This is the roof of an air conditioner that hangs in a cabinet door, mostly out in the weather. Measure x from mid-width, y from mid-depth toward the weather, and heights down from the roof's outer face.

- Tie together two sides, inner faces 445.4 mm apart, with 3.3 mm holes at y -55, -11 and 70, 9 mm down.
- The sides' lips lie at y ±98.2 and reach in to x ±204. Continue them as flat gasket faces, with M4 rivet nuts (6 mm bodies) at x ±153, 9 mm down.
- Hold a partition's flange under the roof. Its holes at x 0 and ±150, y 58.8, may lie 0.4 mm out.
- Carry a mounting angle on top, with holes at x 0, ±95 and ±190, y -79. It can pull 92 N along y.
- Take earth from the sides through their six rivets, and pass it to the mounting angle through its five: the air conditioner runs on 220 V.
- Stand rain, sun and -40 to 55 °C.
- 4,000 a year.

The roof has to join two sides and complete the gasket faces front and rear, so it becomes a shallow tray with four flanges. I punch and bend it from 0.8 mm galvanised steel and powder-coat it against the rain. The load is small: 92 N over five rivets is 18 N each.

All flanges are 19.5 mm deep. The end ones stand inside the sides, where rivets reach them from outside. The long ones lie at y ±98.2, flush with the sides' lips. They are 407 mm long, which leaves 0.5 mm to each lip, a gap that the gasket bridges. The end flanges stop short of the long ones, so the corners fold freely and need no weld. Sealant shuts the laps between end flanges and sides, where rain would creep in.

Holes for the sides and the mounting angle are 3.3 mm, for 3.2 mm rivets. I mask these and the 6 mm holes before coating: 0.07 mm of powder on the wall would leave 3.16 mm, too tight for the rivets, and would part them from the metal that they earth. The three over the partition are 4.2 mm, and 4.06 mm once coated. That gives a rivet 0.43 mm of play each way, enough for the 0.4 mm by which the partition may be out.

The part in FreeCAD (millimetres):

```python
"""Top pan, drawn upside down: z runs down from the roof's outer face."""

import math
import FreeCAD as App
import Part
from FreeCAD import Vector

WIDTH, HEIGHT, DEPTH = 450, 750, 200  # over all that passes the door's cut-out, the rear panel's returns too
BOTTOM = 35  # the body's underside, on the floor of its packing cap
TOP = BOTTOM + HEIGHT
T = 0.8
LIP, TAB = 19.5, 18  # return lips of the case; flanges of the inner sheets
EDGE = 9  # from the body's edges to screws and rivets
SEAM = 0.5
NUT_HEAD_T = 1
REAR_PLAY = 0.7  # each side, between the case and the rear panel's returns, for coats and bends
CASE_W = WIDTH - 2 * (T + REAR_PLAY)  # over the two sides
SIDE, FRONT, REAR = CASE_W / 2, -DEPTH / 2, DEPTH / 2
LIP_Y, REAR_LIP_Y = FRONT + T + NUT_HEAD_T, REAR - T - NUT_HEAD_T
PANEL_SCREW_X = 153
PAN_RIVET_Y = (-55, -11, 70)
RIVET_HOLE = 3.3
RIVET_WIDE = 4.2
NUT_HOLE = 6
FLANGE_RIVET_Y = -79
FLANGE_RIVET_X = (-190, -95, 0, 95, 190)
LEAN, KNEE_Y, KNEE_Z = 9, -19, 350
TAN = math.tan(math.radians(LEAN))
WALL_TOP_Y = KNEE_Y + (TOP - T - KNEE_Z) * TAN
WALL_TOP_RIVET_X = (-150, 0, 150)
BOTH = (-1, 1)
X, Y, Z = Vector(1, 0, 0), Vector(0, 1, 0), Vector(0, 0, 1)

BASE_NUTS = [Vector(s * PANEL_SCREW_X, y, EDGE) for y in (LIP_Y, REAR_LIP_Y) for s in BOTH]
BASE_RIVETS = [Vector(s * SIDE, y, EDGE) for s in BOTH for y in PAN_RIVET_Y]
WALL_TOP_RIVETS = [Vector(x, WALL_TOP_Y + TAB / 2, 0) for x in WALL_TOP_RIVET_X]
BASE_FLANGE_RIVETS = [Vector(x, FLANGE_RIVET_Y, 0) for x in FLANGE_RIVET_X]


def channel(start, end, leg, t):
    """A U whose back lies on the x axis, from start to end."""
    r = 2 * t  # outside the bends; t inside
    a, b = start + r, end - r  # the bends' centres, at height r
    q = math.sqrt(0.5)

    def line(*points):
        return Part.LineSegment(*[Vector(x, 0, z) for x, z in points]).toShape()

    def arc(*points):
        return Part.Arc(*[Vector(x, 0, z) for x, z in points]).toShape()

    return Part.Face(Part.Wire([
        line((start, leg), (start, r)),
        arc((start, r), (a - r * q, r - r * q), (a, 0)),
        line((a, 0), (b, 0)),
        arc((b, 0), (b + r * q, r - r * q), (end, r)),
        line((end, r), (end, leg)),
        line((end, leg), (end - t, leg)),
        line((end - t, leg), (end - t, r)),
        arc((end - t, r), (b + t * q, r - t * q), (b, t)),
        line((b, t), (a, t)),
        arc((a, t), (a - t * q, r - t * q), (start + t, r)),
        line((start + t, r), (start + t, leg)),
        line((start + t, leg), (start, leg)),
    ]))


def pierce(part, places, axis, d, reach=4):
    """Holes along the axis, to both sides of the places."""
    return part.cut([Part.makeCylinder(d / 2, 2 * reach, p - axis * reach, axis) for p in places])


def pan(t):
    """Base or top: its end flanges lie inside the sides, its long ones flush with their lips."""
    ends = channel(T - SIDE, SIDE - T, LIP, t).translated(Vector(0, LIP_Y + 2 * t, 0))
    ends = ends.extrude(Vector(0, REAR_LIP_Y - LIP_Y - 4 * t, 0))
    half = SIDE - LIP - SEAM
    longs = channel(LIP_Y, REAR_LIP_Y, LIP, t).translated(Vector(0, -half, 0))
    longs = longs.extrude(Vector(0, 2 * half, 0)).rotated(Vector(0, 0, 0), Z, 90)
    part = ends.fuse(longs).removeSplitter()
    part = pierce(part, BASE_RIVETS, X, RIVET_HOLE)
    part = pierce(part, BASE_FLANGE_RIVETS, Z, RIVET_HOLE)
    return pierce(part, BASE_NUTS, Y, NUT_HOLE)


top = pierce(pan(T), WALL_TOP_RIVETS, Z, RIVET_WIDE)

result = top
Part.show(result)
```
